This gear and its shaft turn the steering horn of a model car. Sizes in mm, heights from the gear's underside.

- Pinion: 10 teeth, module 0.3, 20 degrees, shift +0.4, 9.3 away, from -0.1 to 5.2. Reduction 5.2.
- Lower bearing: 13 outside, on a fixed boss, from -0.1 to 3.4.
- Upper bearing: bore 6, from 9.1 to 12.1.
- Above 5.2 a wheel leaves a radius of 4.2 round the shaft.
- Horn: 25-tooth spline, 5.9 across, from 13.4 to 17.2, with an M3 screw.
- Sensor key: 4 round with one square corner cut off at 2.6 from the axis, 1.4 thick, top at 5.0.
- Stop pin: 2.5, hardened, square to the shaft at 7.2, opposite the key's corner, reaching 7.8 from the axis; struck with 360 N.
- Load: 2.45 N m, with 122 N across the shaft's end.
- Quantity: 20,000 a year.

Gear and shaft are one piece of stainless 420: turned, rolled, broached, drilled, hobbed, hardened and ground. At the spline's root, with the M3 thread inside, 2.45 N m twists the steel with about 93 MPa.

Reduction and centre distance give 52 teeth with a shift of -0.4, on a 5 mm face. The lower bearing is let into the underside, in a seat of 12.99, which saves its width in height. That leaves 0.8 mm under the tooth roots.

A collar of 7 mm, inside the 4.2 radius left by the wheel, forms the upper bearing's shoulder and holds the stop pin. The pin's hole is 2.485, a press of 0.015, and 3.7 deep, so it passes the axis. It is reamed before hardening, so the first lot's pressing force needs a check.

The key's socket is broached from below. The spline's grooves run out into the journal within 0.8 mm, short of the upper bearing. A 20 mm hob would need 2.6 mm, so the spline is rolled, before the M3 hole is drilled. A shallow hole in the gear's face marks neutral.

The model, in CadQuery:

```python
"""Output gear, the last of WHEELS. Its underside is at Z = 0; the heights among the constants are from the servo's underside, 14.8 lower."""

import math
import cadquery as cq

LEAD_IN, SMALL_LEAD_IN, EDGE = 0.3, 0.2, 0.1  # chamfers
DRILL_POINT = 118
BACKLASH = 0.01  # taken off each gear's teeth
STRETCH = 0.02  # more off those of wheel 1, whose thin rim grows as it is pressed on


class Gear:
    def __init__(self, teeth, shift, backlash=BACKLASH):
        self.teeth, self.shift, self.backlash = teeth, shift, backlash


PRESSURE_ANGLE = 20
MODULE = 0.3  # the finest hob; all five meshes share it
WHEELS = [Gear(29, -0.35, BACKLASH + STRETCH), Gear(29, 0), Gear(28, 0), Gear(32, 0), Gear(52, -0.4)]
SLIP = 0.02
BEARING_FIT = 0.01
GEAR_LOW, GEAR_HIGH = 14.8, 19.8
COLLAR_D, COLLAR_TOP = 7, 23.8
SPLINE_TEETH, SPLINE_D, SPLINE_ROOT_D = 25, 5.9, 5.3  # 25T servo spline, 90 degree grooves
SPLINE_RUN_OUT = 0.8
SPLINE_LOW, SHAFT_TOP, SHAFT_CHAMFER = 28.2, 32, 0.4
HORN_THREAD, HORN_THREAD_DEPTH, HORN_DRILL, HORN_DRILL_DEPTH = 3, 6, 2.5, 7.5  # M3 horn screw
BEARING_BORE = 6
LOWER_D, LOWER_WIDTH = 13, 3.5  # 618/6
BEARING_LOW = 14.7
SHOULDER_LAND, RELIEF = 0.7, 0.2  # keep each shoulder on one ring
KEY_D = 4
KEY_TIP = 2.6
SOCKET_TOP = 19.8
CHIP_ROOM = 0.4
INDEX_D, INDEX_RADIUS, INDEX_ANGLE = 1.2, 4.3, 235  # empty hole in the gear's face, by which neutral is set
INDEX_DEPTH = 0.6
STOP_D, STOP_LENGTH, STOP_REACH, STOP_Z, STOP_PRESS = 2.5, 8, 7.8, 22, 0.015  # stop pin, pressed into the collar; at neutral it points to -X
STOP_DRILL = 2.3  # its hole is drilled and reamed before the air quench
PRESSURE = math.radians(PRESSURE_ANGLE)
JOURNAL = BEARING_BORE - BEARING_FIT
GEAR_SEAT = LOWER_D - BEARING_FIT
GEAR_RELIEF_D = LOWER_D - 2 * SHOULDER_LAND
RECESS_TOP = BEARING_LOW + LOWER_WIDTH


def polar(radius, angle):
    return radius * math.cos(math.radians(angle)), radius * math.sin(math.radians(angle))


def involute(angle):
    return math.tan(angle) - angle


def tip_d(gear):
    return MODULE * (gear.teeth + 2 + 2 * gear.shift)


def base_r(gear):
    return MODULE * gear.teeth / 2 * math.cos(PRESSURE)


def half_tooth(gear, radius):
    """Half the angle that a tooth takes at that radius."""
    roll = math.acos(min(1, base_r(gear) / radius))
    tooth = MODULE * (math.pi / 2 + 2 * gear.shift * math.tan(PRESSURE)) - gear.backlash
    return math.degrees(tooth / (MODULE * gear.teeth) + involute(PRESSURE) - involute(roll))


def around(shape, count):
    """Copies of a shape, evenly spaced about Z from where it stands."""
    return cq.Workplane("XY").polarArray(0, 0, 360, count).eachpoint(lambda loc: shape.moved(loc))


def tooth_gaps(gear, width):
    """All the gaps of an involute gear whose first tooth points along +X."""
    tip = tip_d(gear) / 2
    root = tip - 2.25 * MODULE
    start = base_r(gear)
    middle = 180 / gear.teeth

    def flank(side):
        radii = (root, start, 0.6 * start + 0.4 * tip, tip + 0.01)
        return [polar(r, middle + side * (middle - half_tooth(gear, r))) for r in radii]

    a, b = flank(-1), flank(1)
    gap = (
        cq.Workplane("XY")
        .moveTo(*a[0])
        .lineTo(*a[1])
        .threePointArc(a[2], a[3])
        .lineTo(*polar(tip + MODULE, middle))
        .lineTo(*b[3])
        .threePointArc(b[2], b[1])
        .lineTo(*b[0])
        .close()
        .extrude(width)
    )
    return around(gap.val(), gear.teeth)


def turned(points):
    """A closed outline of (radius, z) points, revolved about Z."""
    return cq.Workplane("XZ").polyline(points).close().revolve(360, (0, 0, 0), (0, 1, 0))


def bore(at, d, mouth, floor, lead_in=0):
    """A straight hole from its mouth to its floor, with a chamfer at the mouth."""
    way = math.copysign(1, floor - mouth)
    entry = [(d / 2 + lead_in, mouth), (d / 2, mouth + way * lead_in)] if lead_in else [(d / 2, mouth)]
    return turned([(0, mouth), *entry, (d / 2, floor), (0, floor)]).translate((*at, 0))


def output_outline():
    """The turned outside of the output gear, (radius, z) from its underside to the spline's end."""
    rim, collar, journal, spline = tip_d(WHEELS[4]) / 2, COLLAR_D / 2, JOURNAL / 2, SPLINE_D / 2
    points = [(rim - EDGE, GEAR_LOW), (rim, GEAR_LOW + EDGE), (rim, GEAR_HIGH - EDGE), (rim - EDGE, GEAR_HIGH),
              (collar, GEAR_HIGH), (collar, COLLAR_TOP - EDGE), (collar - EDGE, COLLAR_TOP), (journal, COLLAR_TOP),
              (journal, SPLINE_LOW - SMALL_LEAD_IN), (spline, SPLINE_LOW), (spline, SHAFT_TOP - SHAFT_CHAMFER), (spline - SHAFT_CHAMFER, SHAFT_TOP)]
    return [(r, z - GEAR_LOW) for r, z in points]


def spline_groove():
    """One groove of the spline, on +X; it runs out into the journal."""
    depth = (BEARING_BORE - SPLINE_ROOT_D) / 2 + SLIP
    sections = []
    for z, lift in ((SPLINE_LOW - SPLINE_RUN_OUT, depth), (SPLINE_LOW, 0), (SHAFT_TOP, 0)):
        root = SPLINE_ROOT_D / 2 + lift
        corners = [(root, 0), (root + depth, -depth), (root + depth, depth)]
        sections.append(cq.Wire.makePolygon([cq.Vector(x, y, z - GEAR_LOW) for x, y in corners], close=True))
    return cq.Solid.makeLoft(sections, True)


def key_outline():
    """The section of the sensor key's socket: a circle with one square corner, on +X."""
    r = KEY_D / 2
    half_flat = r * math.sqrt(2) - KEY_TIP
    return (
        cq.Workplane("XY")
        .moveTo(*polar(r, 45))
        .threePointArc((-r, 0), polar(r, -45))
        .lineTo(KEY_TIP, -half_flat)
        .lineTo(KEY_TIP, half_flat)
        .close()
    )


top = SHAFT_TOP - GEAR_LOW
gear = (
    turned([(0, 0), *output_outline(), (0, top)])
    .cut(tooth_gaps(WHEELS[4], GEAR_HIGH - GEAR_LOW))
    .cut(around(spline_groove(), SPLINE_TEETH))
    .cut(bore((0, 0), HORN_THREAD, top, top - HORN_THREAD_DEPTH, SMALL_LEAD_IN))
    .cut(bore((0, 0), HORN_DRILL, top, top - HORN_DRILL_DEPTH))
    .cut(bore(polar(INDEX_RADIUS, INDEX_ANGLE), INDEX_D, GEAR_HIGH - GEAR_LOW, GEAR_HIGH - INDEX_DEPTH - GEAR_LOW))
)

# Hole of the stop pin, seat of the lower bearing and socket of the sensor key
hole_r, drill_r = (STOP_D - STOP_PRESS) / 2, STOP_DRILL / 2
point = drill_r / math.tan(math.radians(DRILL_POINT / 2))
stop_hole = (
    cq.Workplane("XZ", origin=(STOP_LENGTH - STOP_REACH, 0, STOP_Z - GEAR_LOW))
    .polyline([(point, 0), (0, drill_r), (0, hole_r), (-STOP_LENGTH, hole_r), (-STOP_LENGTH, 0)])
    .close()
    .revolve(360, (0, 0, 0), (1, 0, 0))
)
gear = (
    gear.cut(stop_hole)
    .cut(bore((0, 0), GEAR_SEAT, 0, RECESS_TOP - GEAR_LOW, LEAD_IN))
    .cut(bore((0, 0), GEAR_RELIEF_D, 0, RECESS_TOP + RELIEF - GEAR_LOW))
    .cut(bore((0, 0), KEY_D, 0, SOCKET_TOP + CHIP_ROOM - GEAR_LOW))
    .cut(key_outline().extrude(SOCKET_TOP - GEAR_LOW))
)

result = gear
```
